The gripper rolls endlessly at the end of the robot's wrist. I need the rotating piece between the roll drive and the gripper; 100 a year.

Distances run back from the gripper's mounting face. The gripper has a 49.85 mm register, 3 long, and four M5 screws on a 60 mm circle at 30°, 150°, 210° and 330°. Its motor, 42 mm in diameter, reaches back to 111. Two bearings 50 x 65 x 7 occupy 18 to 25 and 47 to 54; from 62 to 130 the fixed housing leaves a 54 mm bore, and behind that 43 mm. Fixed screw heads on a 79 mm circle, 7 across, stand forward to 7.65.

The drive is a 12 mm hexagon shaft that ends at 137, with 40 N·m peak. A slip ring, 20 mm bore and 26 long, ends at 126; its lead must reach the motor. The gripper lifts 265 N, 240 mm ahead of the face.

The motor has to sit inside the bearings, so the piece is a thin sleeve. I turn it from 7075: the hexagon's flats press with about 56 MPa on average at 40 N·m, and more at their edges.

A 50 mm outside and a 43 mm bore leave 3.5 mm of wall. At the front bearing, 265 N on about 260 mm gives 69 N·m, or 12 MPa. A 54 mm shoulder stops that bearing at 18, and a circlip groove behind 54 holds the rear one.

The front flange is 71 mm across, half a millimetre clear of the screw heads, and 8.5 thick for the M5 threads. A 50 mm recess, 3.5 deep, centres the gripper.

Behind the motor the sleeve ends in a floor, at 120 to 126. From it a 20 mm stem runs back to 157, carrying the slip ring outside and a broached hexagon inside. A 4.5 mm hole through the floor, just beside the stem, passes the lead.

CAD program (build123d, mm):

```python
"""Roll sleeve. z = 0 is the gripper's mounting face, and z points toward the gripper.

The places from 381 to 538 are measured forward from the wrist's pitch axis; the mounting face lies at 538.
"""

import math
from collections import namedtuple
from build123d import *

LEAD_IN, PILOT = 0.5, 3  # chamfer of turned edges, depth of a register
SNUG = 0.01
CIRCLIPS = {12: (11.5, 1, 16.5), 14: (13.4, 1, 18.5), 15: (14.3, 1, 19.5), 25: (23.9, 1.2, 31), 32: (30.3, 1.5, 39),
            50: (47, 2, 56.5)}  # DIN 471: groove, thickness, outside
Ball = namedtuple("Ball", "bore outside width")
B6810 = Ball(50, 65, 7)
NOSE_TO = 520
ROLL_SEAT = 484  # rear face of the rear roll bearing
ROLL_HEX = 12
HEX_L = 37
STEM_D = 20
STEM_FROM = 381
SLEEVE_FROM = 412
SLEEVE_ROOM = 43
SLEEVE_FLANGE = 71
PALM_AT = 538
PALM_PCD = 60
COUPLING_D = 50
SLEEVE_WAY = 12.5
HIGH = (Align.CENTER, Align.CENTER, Align.MAX)
CUT, FLIP, MIDDLE = Mode.SUBTRACT, Rot(180, 0, 0), [(0, 0)]


def polar(r, angle, centre=(0, 0)):
    return centre[0] + r * math.cos(math.radians(angle)), centre[1] + r * math.sin(math.radians(angle))


def on(z, points=MIDDLE):
    return [Pos(x, y, z) for x, y in points]


def under(z, points=MIDDLE):
    return [Pos(x, y, z) * FLIP for x, y in points]


def holes(d, places, depth):
    with Locations(*places):
        Cylinder(d / 2, depth, align=HIGH, mode=CUT)


def outline(points, radius=0):
    """A polygon whose corners are (x, y) with the common radius, or (x, y, radius)."""
    with BuildSketch() as shape:
        Polygon(*[p[:2] for p in points], align=None)
        for x, y, r in [(*p, radius)[:3] for p in points]:
            if r:
                fillet(shape.vertices().sort_by_distance((x, y, 0))[0], r)
    return shape.sketch


def turned(outside, bore=(), start=0, edge=LEAD_IN, at=Location()):
    """A stepped round body about z. Steps are (diameter, z where it ends); outer corners get a lead-in."""
    def stairs(steps):
        return [(d / 2, z) for (d, end), begin in zip(steps, [start, *(s[1] for s in steps)]) for z in (begin, end)]
    points = [Vector(p) for p in stairs(outside) + stairs(bore or [(0, outside[-1][1])])[::-1]]
    section = []
    for before, p, after in zip(points[-1:] + points, points, points[1:] + points[:1]):
        a, b = p - before, after - p
        drilled = (a + b).Y < 0 and p.X < 13 and start < p.Y < outside[-1][1]
        if edge and p.X and not drilled and a.cross(b).Z > 0 and min(a.length, b.length) > 4 * edge:
            section += [p - a.normalized() * edge, p + b.normalized() * edge]
        else:
            section.append(p)
    spun([(p.X, p.Y) for p in section], at)


def spun(points, at=Location(), mode=Mode.ADD):
    revolve(at * (Plane.XZ * outline(points)), Axis.Z.located(at), mode=mode)


def grooved(d, z, way=1, seat=None):
    """Steps of a shaft up to and through the groove of a circlip that bears on the face at z."""
    groove, thick, _ = CIRCLIPS[d]
    low, high = sorted((z, z + way * (thick + 0.1)))
    return [(seat or d, low), (groove, high)]


def hexagon(flats, start, end, mode=Mode.ADD):
    with BuildSketch(Plane.XY.offset(start)) as section:
        RegularPolygon(flats / 2, 6, major_radius=False)
    extrude(section.sketch, end - start, mode=mode)


PALM_SCREWS = [polar(PALM_PCD / 2, a) for a in (30, 150, 210, 330)]

stem = STEM_FROM - PALM_AT
with BuildPart() as sleeve:
    turned([(STEM_D, SLEEVE_FROM - PALM_AT), *grooved(B6810.bore, ROLL_SEAT - PALM_AT, -1), (B6810.bore + SNUG, NOSE_TO - PALM_AT),
            (B6810.bore + 4, -8.5), (SLEEVE_FLANGE, 0)],
           [(ROLL_HEX, stem + HEX_L), (SLEEVE_ROOM, -PILOT - 0.5), (COUPLING_D, 0)], start=stem, edge=0.4)
    hexagon(ROLL_HEX + 0.1, stem, stem + HEX_L, CUT)
    holes(5, on(0, PALM_SCREWS), 8.5)
    holes(4.5, under(SLEEVE_FROM - PALM_AT, [(SLEEVE_WAY, 0)]), STEM_FROM + HEX_L - SLEEVE_FROM)

result = sleeve.part
```
